- A crawler hangs from its 7 mm tether when it goes down a manhole. Upper half of the clamp that takes the weight off the tether and passes it to two steel ropes.
- Zero is on the tether's axis, at the middle of the clamp; forward is toward the drum.
- Lower half: meets this one in the plane of the tether's axis. Four M3 screws come up through it at 6 behind and 9 ahead of zero, 8.5 to each side, and reach 6.5 mm in.
- An eye bolt, M6 x 8, stands on top, 18 mm behind zero, and holds both ropes.
- Load: 340 N, pulled toward the crawler.
- The clamp is dragged back through pipes, drum end first, over joints and debris.
- Always wet. 120 a year.

The clamp must grip the tether without cutting it. Each half has a groove for a 6.4 mm bore, so a closed pair squeezes the 7 mm sheath by 9% over 51 mm, and the meeting faces stop it there. Whether that holds 340 N is for a pull test. Sharp edges on the groove could cut the sheath: at the ends the tether bends over them under load, and along the sides the 7 mm sheath is pressed in past them. So the groove's ends are rounded by 1.5 mm, which leaves 51 of the block's 54 mm for full grip, and its long edges are broken by 0.3 mm, which opens the 6.4 mm groove to 7 mm at the meeting face. The lower half's designer is asked for the same rounding and the same break.

The eye bolt fixes the height. Its thread and drill point go 12.3 mm deep and must stay clear of the groove, so the block is 17 high, with 1.5 mm left between them. The M3 threads are blind from below, which keeps the top free of screw heads.

For the way back, the front 13 mm narrow from 26 to 12 mm, and the top slopes down there by 35 degrees. The upper edges are chamfered by 1.5, but the slope cuts that away on the front 11 mm and would leave its own edges sharp. These lead on the way back, so they are chamfered too, by 1 mm. A 4 mm hole crosses the front. It is milled from 316 stainless, for its threads and for the wet.

The model, in FreeCAD:

```python
"""Tether clamp top."""

import FreeCAD as App
import Part
from FreeCAD import Vector
from math import cos, radians, sin, tan

PITCH = {2: 0.4, 2.5: 0.45, 3: 0.5, 4: 0.7, 5: 0.8, 6: 1.0}  # ISO 261, coarse
DRILL_POINT = 140
RELIEF_BORE = 6.4
RELIEF_L = 54
RELIEF_W = 26
RELIEF_T = (7, 17)
RELIEF_SCREWS, RELIEF_EYE, RELIEF_GRIP, RELIEF_EDGE = [(x, y) for x in (-6, 9) for y in (-8.5, 8.5)], -18, 3.5, 1.5
RELIEF_HOLE, RELIEF_HOLE_D, RELIEF_NOSE, RELIEF_SLOPE = (11, 12), 4, 13, 35
RELIEF_TIP, RELIEF_MOUTH, RELIEF_LEAD = 6, 1.5, 1  # half the width of the nose, rounding of the groove's ends, chamfer on the slope's edges
EDGE_BREAK = 0.3  # on the long edges that the sheath is pressed past

AHEAD = Vector(1, 0, 0)
UP = Vector(0, 0, 1)


def tapped_hole(thread, screw_depth):
    """A blind thread for a screw that goes in by this much, with room for the tap."""
    pitch = PITCH[thread]
    radius = (thread - pitch) / 2
    depth = screw_depth + 3.4 * pitch
    wide = Part.makeCylinder(thread / 2, screw_depth + 1.6 * pitch, Vector(0, 0, 0), -UP)
    drill = Part.makeCylinder(radius, depth, Vector(0, 0, 0), -UP)
    point = Part.makeCone(radius, 0, radius / tan(radians(DRILL_POINT / 2)), Vector(0, 0, -depth), -UP)
    return wide.multiFuse([drill, point]).removeSplitter()


def beyond(point, normal):
    """A block that covers all that lies past a plane."""
    block = Part.makeBox(200, 200, 100, Vector(-100, -100, 0))
    block.Placement = App.Placement(point, App.Rotation(UP, normal))
    return block


def relief_half(height):
    """Half of the strain-relief clamp, its parting face on z = 0."""
    nose = RELIEF_L / 2
    corners = [(nose, RELIEF_TIP, 2), (nose - RELIEF_NOSE, RELIEF_W / 2, 6), (-nose, RELIEF_W / 2, 3)]
    points = [Vector(x, y, 0) for x, y, _ in corners] + [Vector(x, -y, 0) for x, y, _ in reversed(corners)]
    half = Part.Face(Part.makePolygon(points + points[:1])).extrude(UP * height)
    for x, y, radius in corners:
        uprights = [e for e in half.Edges
                    if abs(e.CenterOfMass.x - x) < 1e-3 and abs(abs(e.CenterOfMass.y) - y) < 1e-3]
        half = half.makeFillet(radius, uprights)

    groove = Part.makeCylinder(RELIEF_BORE / 2, RELIEF_L + 2, Vector(0, 0, -nose - 1))
    half = half.cut(groove.rotated(Vector(0, 0, 0), Vector(0, 1, 0), 90))
    arcs = [e for e in half.Edges
            if isinstance(e.Curve, Part.Circle) and abs(abs(e.CenterOfMass.x) - nose) < 1e-3]
    half = half.makeFillet(RELIEF_MOUTH, arcs)  # the groove's ends, over which the loaded tether bends

    mouth = RELIEF_BORE / 2 + EDGE_BREAK
    points = [Vector(-RELIEF_L, y, z) for y, z in [(mouth + 1, -1), (mouth - 1, 1), (1 - mouth, 1), (-1 - mouth, -1)]]
    wedge = Part.Face(Part.makePolygon(points + points[:1])).extrude(AHEAD * (2 * RELIEF_L))
    return half.cut(wedge)  # breaks its long edges


top = relief_half(RELIEF_T[1])
top = top.makeChamfer(RELIEF_EDGE, [e for e in top.Edges if e.CenterOfMass.z > RELIEF_T[1] - 1e-3])

slope = Vector(sin(radians(RELIEF_SLOPE)), 0, cos(radians(RELIEF_SLOPE)))
top = top.cut(beyond(Vector(RELIEF_L / 2 - RELIEF_NOSE, 0, RELIEF_T[1]), slope))
for side in (-1, 0, 1):  # chamfers the slope's edges along the right flank, the nose and the left flank
    wall = Vector(RELIEF_W / 2 - RELIEF_TIP, side * RELIEF_NOSE, 0).normalize()
    corner = Vector(RELIEF_L / 2, side * RELIEF_TIP, RELIEF_T[1] - RELIEF_NOSE * tan(radians(RELIEF_SLOPE)))
    down = (wall * wall.dot(slope) - slope).normalize()
    top = top.cut(beyond(corner + down * RELIEF_LEAD, wall + slope))

top = top.cut(tapped_hole(6, 8).translated(Vector(RELIEF_EYE, 0, RELIEF_T[1])))
screw_hole = tapped_hole(3, 10 - RELIEF_GRIP).rotated(Vector(0, 0, 0), AHEAD, 180)
for x, y in RELIEF_SCREWS:
    top = top.cut(screw_hole.translated(Vector(x, y, 0)))
x, z = RELIEF_HOLE
top = top.cut(Part.makeCylinder(RELIEF_HOLE_D / 2, RELIEF_W + 2, Vector(x, -RELIEF_W / 2 - 1, z), Vector(0, 1, 0)))

result = top.removeSplitter()
Part.show(result)
```
